Two profile rails guide a gantry carriage. Each is pushed sideways against a straight edge before its screws are tightened, and this part is that edge.

- The rail is 2,210 long and 28 wide, with a 1 mm chamfer along its bottom edges. Take its centre line as y = 0 and its seat as z = 0.
- Beside the rail the steel base offers a land from y = 14 to 19.5, at z = 0.5.
- Ball blocks, 60 wide, pass over it with their undersides at z = 6.
- In work the blocks push the rail to either side. The rail's screws carry that.
- The base is ground after welding, on a machine that takes 0.5 mm off a face.
- Needed: 240 a year, two in each gantry.

This edge only has to be straight, since the rail's screws carry the working load. A plain strip will do: S235 flat bar, sawn to the rail's 2,210 mm, stitch welded to the land and ground on the side that meets the rail.

It is 5.5 mm wide, the full width of the land. It is 4 mm high, so its top stands at z = 4.5 and the blocks pass 1.5 mm above it. Above the rail's 1 mm chamfer that leaves 3.5 mm of flat contact.

There are no holes. Screws through so narrow a strip would weaken it, and it is ground in place after welding anyway.

The model, in FreeCAD:

```python
"""X rail shoulder. y = 0 is the side that meets the rail, 14 from the rail's centre line; z = 0 is the land, 0.5 above the rail's seat."""

import FreeCAD as App
import Part
from FreeCAD import Vector

SHOULDER_W = 5.5
SHOULDER_H = 4
X_RAIL_L = 2210

length = X_RAIL_L

result = Part.makeBox(length, SHOULDER_W, SHOULDER_H, Vector(0, 0, 0))
Part.show(result)
```
